Behind a side cover on the robot's turret lies the box with the cable plugs. Grinding dust and spatter should stay out wherever the cover meets the casting. Coordinates are (x, z) in mm, x forward from the axis on which the turret turns and z up from the floor.

The cover is 2 mm aluminium sheet. Its corners have a 14 mm radius about (-221, 212), (120, 212), (120, 264), (-30, 327) and (-221, 293). The casting's rim is 20 mm wide inside the cover's edge. Only at the bottom, from x = -189 to -145, a notch for the conduit's clamp narrows it to as little as 8.9 mm. Along the sloping edge between the screws at (-32, 330) and (123, 266) there is no rim, as a moving conduit comes out there.

M6 screws: those two, (-224, 209) and (-224, 296). M8 screws: (-48, 208) and (122, 208). The cover comes off for repairs. Temperature is 0 to 45 °C. 400 a year.

The screws stand up to 195 mm apart, and a 2 mm aluminium sheet can't press solid rubber over such a span; it would bow and leave gaps. So I take soft closed-cell foam, 2 mm thick, squeezed to about 1.4.

A closed frame isn't possible, because the conduit leaves along the sloping edge. The gasket is therefore an open strip. It starts round the screw at (-32, 330), follows the top edge to the rear, goes down and along the bottom, and ends round the screw at (123, 266). Both ends are rounded at 9 mm about their screws, so they are clamped and can't curl into the conduit's way.

Along the bottom the strip is 20 mm wide, as the rim is on both sides of the clamp's notch. That leaves at least 5 mm of foam round the 9 mm holes for the M8 screws. At the notch only the strip's outer 8.9 mm lie on the rim, but the seal runs on unbroken. The other holes are 6.6 mm. It is laser-cut from sheet, which needs no tool. The open edge stays unsealed.

CAD program (CadQuery, mm):

```python
"""Turret gasket, drawn flat: the turret's x and z are x and y here, and the thickness rises along z, toward the cover."""

import math
import cadquery as cq


def grown(circles, by):
    return [(u, v, r + by) for u, v, r in circles]


TURRET_BOX = [(-221, 212, 21), (120, 212, 21), (120, 264, 21), (-30, 327, 21), (-221, 293, 21)]
WELL_ENDS = [(-32, 330), (123, 266)]
FOAM = 2


def arcs(circles):
    """For each circle of an outline: where its arc starts, its middle, and where it ends."""
    normals = []
    for (u, v, r), (u2, v2, r2) in zip(circles, circles[1:] + circles[:1]):
        normals.append(math.atan2(v2 - v, u2 - u) - math.acos((r - r2) / math.hypot(u2 - u, v2 - v)))
    out = []
    for (u, v, r), a, b in zip(circles, normals[-1:] + normals, normals):
        turn = (b - a) % math.tau if r > 0 else -((a - b) % math.tau)
        out.append([(u + r * math.cos(t), v + r * math.sin(t)) for t in (a, a + turn / 2, b)])
    return out


def outline(circles, plane="XY"):
    (start, middle, end), *others = arcs(circles)
    sketch = cq.Workplane(plane).moveTo(*start).threePointArc(middle, end)
    for start, middle, end in others:
        sketch = sketch.lineTo(*start).threePointArc(middle, end)
    return sketch.close()


def inset(circles, by, r):
    """A convex outline moved inward, with new corners of radius r."""
    out = []
    for (u, v, size), (start, _, end) in zip(circles, arcs(circles)):
        a, b = [((p[0] - u) / size, (p[1] - v) / size) for p in (start, end)]
        k = (size - by - r) / (1 + a[0] * b[0] + a[1] * b[1])
        out.append((u + k * (a[0] + b[0]), v + k * (a[1] + b[1]), r))
    return out


CLEAR = {3: 3.4, 4: 4.5, 5: 5.5, 6: 6.6, 8: 9, 10: 11, 12: 13.5, 16: 17, 20: 22}

TURRET_WINDOW = inset(TURRET_BOX, 27, 10)
COVER_SCREWS = [(-224, 209), (-224, 296), *WELL_ENDS]
SILL_SCREWS = [(-48, 208), (122, 208)]
TURRET_COVER = grown(TURRET_BOX, -7)
TURRET_GASKET = [(*WELL_ENDS[0], 9), TURRET_COVER[-1], *TURRET_COVER[:2], (*WELL_ENDS[1], 9),  # open at the well
                 *((u, v, -r) for u, v, r in (TURRET_WINDOW[1], TURRET_WINDOW[0], TURRET_WINDOW[-1]))]

result = (
    outline(TURRET_GASKET)
    .pushPoints(COVER_SCREWS).circle(CLEAR[6] / 2)
    .pushPoints(SILL_SCREWS).circle(CLEAR[8] / 2)
    .extrude(FOAM)
)
```
